Painted body panels of 2 mm steel stand upright around a tow tractor's chassis, and each panel assembly needs one foot that fixes its place on the flat steel ledge below. The ledge is the datum: the panel's lower edge hangs 4 mm above it, and 20 mm inside the panel's inner face the ledge has either an M6 thread or a 6 mm tapered pin. The same foot must suit both. It carries a share of the panels' weight, under 100 N; the far side of the assembly is free to float, so nothing is forced. Yearly need: 300.

One bracket must weld to an upright sheet and sit flat on a ledge, so it is an angle: DC01 sheet, laser-cut and bent once. DC01 welds to the panel and takes the same paint.

The legs are 32 mm long outside and 30 mm wide. The upright one laps 28 mm over the panel above its lower edge, which is enough for the weld. The level one rests on the ledge along its length, so the weight goes straight down and hardly bends it.

A single 6.6 mm hole, 20 mm from the panel, passes an M6 screw and drops over the 6 mm pin with 0.3 mm of play all round. The 3 mm thickness and 3 mm inside radius leave nearly 9 mm between the bend and the screw's head. Beyond the hole 8.7 mm of metal remains.

CAD program (build123d, mm):

```python
"""Panel foot."""

from math import acos, tan
from build123d import *

CLEAR = {3: 3.4, 4: 4.5, 5: 5.5, 6: 6.6, 8: 9, 10: 11, 12: 13.5}  # ISO 273 clearance holes
BRACKET_T = 3
PANEL_FOOT_SCREW = 20


def point(plane, u, v, n=0):
    return plane.from_local_coords((u, v, n))


def rounds(plane, spots, d, n0, n1, mode=Mode.ADD):
    """Extrudes circles on a plane from n0 to n1."""
    with BuildSketch(plane.offset(n0)) as shape:
        with Locations(*spots):
            Circle(d / 2)
    extrude(shape.sketch, n1 - n0, dir=plane.z_dir, mode=mode)


def holes(plane, spots, d, n0, n1):
    rounds(plane, spots, d, n0, n1, Mode.SUBTRACT)


def normal(corners):
    return sum((a.cross(b) for a, b in zip(corners, [*corners[1:], corners[0]])), Vector()).normalized()


def trimmed(corners, origin, keep):
    """A flat polygon with the edge that starts at origin set back along keep, to make room for a bend."""
    depth = [(p - origin).dot(keep.normalized()) - keep.length for p in corners]
    if min(depth) < -keep.length - 0.01:  # a tab between two reliefs
        return [p + keep if abs(d + keep.length) < 1e-4 else p for p, d in zip(corners, depth)]
    out = []
    for a, b, da, db in zip(corners, [*corners[1:], corners[0]], depth, [*depth[1:], depth[0]]):
        out += [a] * (da >= 0) + ([a + (b - a) * (da / (da - db))] if da * db < 0 else [])
    return out


def fold(facets, t, r):
    """Folded sheet. Facets are flat polygons that run anticlockwise as seen from the side on which the metal lies;
    where two share an edge there is a bend of inside radius r."""
    facets = [[Vector(p) for p in f] for f in facets]
    flats, bends, solids = list(facets), [], []
    sides = [list(zip(f, [*f[1:], f[0]])) for f in facets]
    for i, j, a, b in [(i, j, a, b) for i in range(len(facets)) for j in range(i) for a, b in sides[i] for c, d in sides[j] if (a - d).length + (b - c).length < 1e-4]:
        way, ni, nj = (b - a).normalized(), normal(facets[i]), normal(facets[j])
        into_i, into_j = ni.cross(way), way.cross(nj)
        radius = r if into_j.dot(ni) < 0 else -(r + t)
        setback = abs(radius) * tan(acos(ni.dot(nj)) / 2)
        flats[i], flats[j] = trimmed(flats[i], a, into_i * setback), trimmed(flats[j], a, into_j * setback)
        bends.append((i, j, a + into_i * setback - ni * radius, way, ni, nj, radius))
    for flat in flats:
        solids.append(Solid.extrude(Face(Wire.make_polygon(flat)), normal(flat) * t))
    for i, j, centre, way, ni, nj, radius in bends:
        spans = [[(p - centre).dot(way) for p in flats[k] if (p - centre - n * radius).cross(way).length < 1e-4] for k, n in ((i, ni), (j, nj))]
        start, end = max(map(min, spans)), min(map(max, spans))
        inner, outer = [[centre + way * start + n * size for n in (ni, (ni + nj).normalized(), nj)] for size in (radius, radius + t)]
        rim = [Edge.make_three_point_arc(*inner), Edge.make_line(inner[2], outer[2]), Edge.make_three_point_arc(*outer[::-1]), Edge.make_line(outer[0], inner[0])]
        solids.append(Solid.extrude(Face(Wire(rim)), way * (end - start)))
    add(solids[0].fuse(*solids[1:]))


def fold_strip(plane, path, n0, n1, t, r):
    """A strip from n0 to n1 that follows a path on a plane, with the metal to the right of the path."""
    fold([[point(plane, *a, n0), point(plane, *b, n0), point(plane, *b, n1), point(plane, *a, n1)] for a, b in zip(path, path[1:])], t, r)


with BuildPart() as foot:
    fold_strip(Plane.XZ, [(-32, BRACKET_T), (-BRACKET_T, BRACKET_T), (-BRACKET_T, 32)], -15, 15, BRACKET_T, BRACKET_T)
    holes(Plane.XY, [(-PANEL_FOOT_SCREW, 0)], CLEAR[6], 0, BRACKET_T)

result = foot.part
```
